One end of a cable reel's guide screw needs a bearing in the side wall. It must come out from outside: with it gone, an endless belt 9 mm wide has to slip between the screw's end and the wall.

Measured inward from the wall's outer face, the wall is 6 mm thick, with a 20 mm hole and tapped M4 holes 15 mm above and below it. The screw's journal is 11.96 mm across. Its tip lies at 12.1 mm, and its shoulder, 16 mm across, at 20.1 mm.

The screw turns at up to 32 rpm. A slanting cable pushes it toward this wall with up to 120 N, and the belt adds about 100 N sideways. Wet grit comes in with the cable, and no one will grease it. There is 12 mm of room outside the wall. 240 a year.

Slow, wet and never greased: that suits a plain bearing in acetal, which runs dry on steel and doesn't rust. It is round, so it is turned in one piece with its flange.

The spigot is 19.8 mm across and slides through the wall's hole. It reaches 20 mm inward and ends 0.1 mm from the screw's shoulder, so its nose also takes the thrust. With the bearing drawn, about 6 mm opens between the journal's tip and the wall, and the belt passes there with a quarter twist.

The bore is 12.1 mm and 10 mm deep, closed at the outside, so dirt can't come in that way. The journal sits 7.9 mm deep in it: 100/(11.96 × 7.9) = 1.1 MPa. On the nose 120 N over about 70 mm² makes 1.7 MPa. At 32 rpm both are modest for acetal, though grit will decide the wear.

The flange is 40 mm across and 4 mm thick, with two clearance holes for M4 screws.

CAD program (build123d, mm):

```python
"""Traverse bearing."""

import math
from functools import cache
from build123d import *

Z = Vector(0, 0, 1)
CUT = Mode.SUBTRACT
CLEAR = {2: 2.4, 2.5: 2.9, 3: 3.4, 4: 4.5, 5: 5.5, 6: 6.6, 8: 9, 10: 11}  # clearance holes, ISO 273
WALL_T = 6
TRAVERSE_LEFT, TRAVERSE_SCREWS = 14, 30  # how far the screw's left bearing stands in from the wall, and its screws


def at(point, way=Z, x=None):
    """A place whose z points along way."""
    return Location(Plane(Vector(point), x_dir=x, z_dir=way))


def ring_of(diameter, count, z=0, start=0):
    turns = [math.radians(start + k * 360 / count) for k in range(count)]
    return [(diameter / 2 * math.cos(t), diameter / 2 * math.sin(t), z) for t in turns]


def outline(corners):
    """A face through (u, v) corners; a third number rounds the corner, a negative one chamfers it."""
    with BuildSketch() as sketch:
        Polygon(*[c[:2] for c in corners], align=None)
        for u, v, *size in corners:
            if size and size[0]:
                corner = sketch.vertices().sort_by_distance((u, v, 0))[0]
                fillet(corner, size[0]) if size[0] > 0 else chamfer(corner, -size[0])
    return sketch.face()


def turned(*corners, mode=Mode.ADD):
    """Revolves (radius, z) corners about z."""
    return revolve(Plane.XZ * outline(corners), Axis.Z, mode=mode)


def rods(d, points, way, length, mode=Mode.ADD):
    with Locations(*[at(p, way) for p in points]):
        Cylinder(d / 2, length, align=(Align.CENTER, Align.CENTER, Align.MIN), mode=mode)


def holes(d, points, way, depth):
    rods(d, points, way, depth, CUT)


def screw_holes(size, points, way, depth, bore=None, sunk=False):
    """Clearance holes, with a counterbore (diameter, depth) or the countersink of ISO 10642."""
    holes(CLEAR[size], points, way, depth)
    if bore:
        holes(bore[0], points, way, bore[1])
    if sunk:
        with Locations(*[at(p, way) for p in points]):
            Cone(1.12 * size, size / 2, 0.62 * size, align=(Align.CENTER, Align.CENTER, Align.MIN), mode=CUT)


@cache
def make_traverse_bearing():
    """Goes in from outside; with it drawn, the wind belt passes between the screw's end and the wall."""
    reach = WALL_T + TRAVERSE_LEFT
    with BuildPart() as bearing:
        turned((0, 4), (20, 4, -0.6), (20, 0), (9.9, 0), (9.9, -reach, -0.6), (6.05, -reach, -0.4), (6.05, 10 - reach), (0, 10 - reach))
        screw_holes(4, ring_of(TRAVERSE_SCREWS, 2, 0, 90), Z, 4)
    return bearing.part


result = make_traverse_bearing()
```
